Design the foot that joins a robot arm to its pedestal. Datum: the pedestal's face, on the arm's axis; mm.

Below: four M10 threads on a 172 circle at 45°, two 6 mm dowels on the same circle at 0 and 180°. Above: the first joint's spigot, 139.95 across and 18 long, enters from height 79. It has 18 radial M4 threads, 5.5 under that rim, at 10°, 30° and so on. A 2.5 mm pin at 0° stands out 3 from it, 2.5 under the rim. A rubber ring, 11 wide, hides the screws on a seat 149 across.

Between heights 52 and 63 a V-ring seals on a diameter of 152. The arm's connector, M20 × 1.5 with a 28 mm flange, enters at 0°, height 38; its leads run up inside.

Loads: 550 N m of tilt, 480 of twist, when a brake drops in. Coolant. 25 a year.

Nearly every interface is round and on one axis, so the foot is turned from 6061-T6 bar. At 25 a year a casting pattern would save little.

The base flange is 190 across and 14 thick. The M10 heads, 16 wide on the 172 circle, then clear the barrel by 2 mm and the rim by 1. At 550 N m the worst screw takes just under 2,000 N.

The barrel is 152 outside, as the V-ring asks, with a 10 mm wall. At the connector a spot face 30 across and 2 deep gives its flange a full flat, and leaves 8 mm of wall for the M20 thread.

The socket is 140 across, which gives the spigot 0.05 of play. The 18 countersunk holes sit in the ring's rebate, so their heads vanish under the rubber. A notch 4.5 deep in the rim takes the pin and sets the arm's angle.

CAD program (CadQuery, mm):

```python
"""Arm foot."""

import cadquery as cq

CLEAR = {2: 2.4, 2.5: 2.9, 3: 3.4, 4: 4.5, 5: 5.5, 6: 6.6, 8: 9, 10: 11, 12: 13.5}
SUNK = 2.24  # ISO 10642: head over thread diameter
LEAD = 0.5  # lead-in chamfer of seats and spigots
SLIP = 0.05  # play of a spigot in its socket

# the large joint module
R = 76  # barrel and neck
BRANCH = 85  # height of the neck's axis
BAND = 11  # width of the seam ring
SOCKET_D, SOCKET_DEPTH = 140, 18  # diameter and depth of the neck's socket
SEAM_SCREW, SEAM_SCREWS = 4, 18  # thread, count

SEAM = 1  # running gap between two modules
SEAM_PIN = (2.5, 8)
SEAM_NOTCH = 4.5
RING_T = 1.5  # depth of the rebate for a seam ring
REBATE_R = R - RING_T
SHOULDER_UP = 165
FOOT_H = SHOULDER_UP - BRANCH - SEAM
FOOT_D, FOOT_T, FOOT_CIRCLE, DOWEL = 190, 14, 172, 6  # four M10 and two dowels
INLET_Z = 38
INLET_THREAD = 20
INLET_FACE = (30, 2)


def countersunk(m, depth):
    """Cutter for a countersunk screw whose head faces +x, with its mouth at the origin."""
    hole = CLEAR[m] / 2
    mouth = SUNK * m / 2 + 0.1
    return (
        cq.Workplane("XZ")
        .polyline([(-depth, 0), (-depth, hole), (0.1 - (mouth - hole), hole), (0.1, mouth), (0.1, 0)])
        .close()
        .revolve(360, (0, 0), (1, 0))
    )


def make_arm_foot():
    socket_r = SOCKET_D / 2
    bore_r = socket_r - 4
    foot_r = FOOT_D / 2

    # flange and neck, with the socket and the rebate for the seam ring
    foot = (
        cq.Workplane("XZ")
        .polyline([
            (12.5, 0),
            (foot_r - LEAD, 0),
            (foot_r, LEAD),
            (foot_r, FOOT_T - LEAD),
            (foot_r - LEAD, FOOT_T),
            (R, FOOT_T),
            (R, FOOT_H - BAND),
            (REBATE_R, FOOT_H - BAND),
            (REBATE_R, FOOT_H),
            (socket_r + LEAD, FOOT_H),
            (socket_r, FOOT_H - LEAD),
            (socket_r, FOOT_H - SOCKET_DEPTH),
            (bore_r, FOOT_H - SOCKET_DEPTH),
            (bore_r, 10 + 4),
            (bore_r - 4, 10),
            (12.5, 10),
        ])
        .close()
        .revolve(360, (0, 0), (0, 1))
    )

    # clocking notch
    notch = cq.Workplane("XY", origin=(socket_r, 0, FOOT_H - SEAM_NOTCH)).box(
        R / 2, SEAM_PIN[0] + SLIP, SEAM_NOTCH, centered=(True, True, False)
    )
    foot = foot.cut(notch)

    # radial screws of the seam
    screw = countersunk(SEAM_SCREW, 6).val()
    screws = (
        cq.Workplane("XY", origin=(0, 0, FOOT_H - BAND / 2))
        .polarArray(REBATE_R, 180 / SEAM_SCREWS, 360, SEAM_SCREWS)
        .eachpoint(lambda loc: screw.moved(loc))
    )
    foot = foot.cut(screws)

    # screws and dowels of the flange
    foot = (
        foot.copyWorkplane(cq.Workplane("XY", origin=(0, 0, FOOT_T)))
        .polarArray(FOOT_CIRCLE / 2, 45, 360, 4)
        .hole(CLEAR[10], FOOT_T)
        .polarArray(FOOT_CIRCLE / 2, 0, 360, 2)
        .hole(DOWEL + SLIP, FOOT_T)
    )

    # cable inlet
    return (
        foot.copyWorkplane(cq.Workplane("YZ", origin=(R, 0, INLET_Z)))
        .pushPoints([(0, 0)])
        .cboreHole(INLET_THREAD, *INLET_FACE, depth=INLET_FACE[1] + 12)
    )


result = make_arm_foot()
```
